- Outer layer of a plier handle: the surface that the hand holds.
- It goes over a soft PVC undercoat, which measures 13.0 x 10.8 mm at its mouth and 11.4 x 9.2 mm near its rounded end, 134.6 mm away.
- The undercoat has windows down to the steel, 2.5 mm long and 7.8 mm wide, on both faces at 45 and 105 mm from the mouth. No steel may show in them afterwards.
- At least 5 mm of the undercoat stays visible at the mouth, as a coloured band.
- Squeeze of 300 N, and a pull toward the end of the handle.
- Wet, oily hands.
- Thickness over the grip: 15 mm at most.
- 100,000 a year, with no dipping line.

Soft PVC again, because it fuses to the PVC beneath it. It is moulded as a second shot over the coated handle.

The wall is 1.1 mm, which brings the grip to just under 13 mm thick at its start, inside the 15 mm limit. It begins 6 mm from the mouth, where a square step gives the mould a clean edge to fill to and leaves the band showing.

The PVC also runs into the four windows and down to the steel. That covers the bare metal, and the plugs lock the layer against a pull along the handle. The closed, rounded end adds another 1.1 mm over the undercoat, so the grip ends 135.7 mm from the mouth. Its sides follow the drafted section below, so the wall stays even and the mould can part in the middle plane.

The part in FreeCAD (millimetres):

```python
"""Outer grip."""

from math import radians, sin, tan

import FreeCAD as App
import Part
from FreeCAD import Vector

DRAFT = 6
EDGE_R = 1.2
SHANK_T = 8.6
RIM_T = 13.2
OUTER_HANDLE = (133.5, 10.8, 9.2)
END_T, END_R, NOSE = 7, 2.9, 1.9  # the nose is so many half widths long
COAT, BAND = 1.1, 6
SADDLES, SADDLE_L, SADDLE_INSET = (45, 105), 2.5, 0.7  # where the moulds hold the steel; the grip fills the windows that this leaves in the undercoat


def outline(corners, radius):
    """A closed wire, rounded at the corners that lie on neither axis."""
    points = [Vector(0, x, y) for x, y in corners]
    bends = []
    for i, p in enumerate(points):
        if abs(p.y) < 1e-6 or abs(p.z) < 1e-6:
            bends.append([p])
            continue
        a = (points[i - 1] - p).normalize()
        b = (points[(i + 1) % len(points)] - p).normalize()
        half_angle = a.getAngle(b) / 2
        trim = radius / tan(half_angle)
        middle = p + (a + b).normalize() * (radius / sin(half_angle) - radius)
        bends.append([p + a * trim, middle, p + b * trim])

    edges = []
    for i, bend in enumerate(bends):
        edges.append(Part.LineSegment(bends[i - 1][-1], bend[0]).toShape())
        if len(bend) == 3:
            edges.append(Part.Arc(*bend).toShape())
    return Part.Wire(edges)


def section(width, thickness, radius):
    top = width / 2 - thickness / 2 * tan(radians(DRAFT))
    half = [(-top, thickness / 2), (-width / 2, 0), (-top, -thickness / 2)]
    return outline(half + [(-x, -y) for x, y in half], radius)


def half_section(width, thickness, radius):
    top = width / 2 - thickness / 2 * tan(radians(DRAFT))
    half = [(-top, thickness / 2), (-width / 2, 0), (-top, -thickness / 2)]
    return outline([(0, thickness / 2)] + half + [(0, -thickness / 2)], radius)


def handle(sizes, coat=0):
    """The steel of a handle, or with coat the outside of a layer on it. Its +Y edge is straight."""
    length, mouth_w, end_w = sizes
    nose_l = NOSE * end_w / 2
    last = (end_w + 2 * coat, END_T + 2 * coat, END_R + coat)
    end = Vector(length - nose_l, (mouth_w - end_w) / 2, 0)

    profile = Part.Face(half_section(*last))
    nose = profile.revolve(Vector(0, 0, 0), Vector(0, 0, 1), 180)
    stretch = (nose_l + coat) / (end_w / 2 + coat)
    matrix = App.Matrix()
    matrix.scale(stretch, 1, 1)
    nose = nose.transformGeometry(matrix)

    mouth = section(mouth_w + 2 * coat, SHANK_T + 2 * coat, EDGE_R + coat)
    shank = Part.makeLoft([mouth, section(*last).translated(end)], True)
    return shank.fuse(nose.translated(end))


def on_face(sizes, x):
    """The middle line of a handle, so far from the mouth."""
    length, mouth_w, end_w = sizes
    share = x / (length - NOSE * end_w / 2)
    return x, share * (mouth_w - end_w) / 2


def saddles(sizes, height=RIM_T):
    """Posts that straddle a handle from both sides."""
    width = sizes[2] - 2 * SADDLE_INSET
    posts = []
    for x, y in [on_face(sizes, x) for x in SADDLES]:
        corner = Vector(x - SADDLE_L / 2, y - width / 2, -height)
        posts.append(Part.makeBox(SADDLE_L, width, 2 * height, corner))
    return posts


sizes = OUTER_HANDLE

band = Part.makeBox(2 * BAND, 40, 40, Vector(-BAND, -20, -20))

result = (
    handle(sizes, 2 * COAT)
    .cut(handle(sizes, COAT).cut(saddles(sizes)))
    .cut(handle(sizes))
    .cut(band)
)
Part.show(result)
```
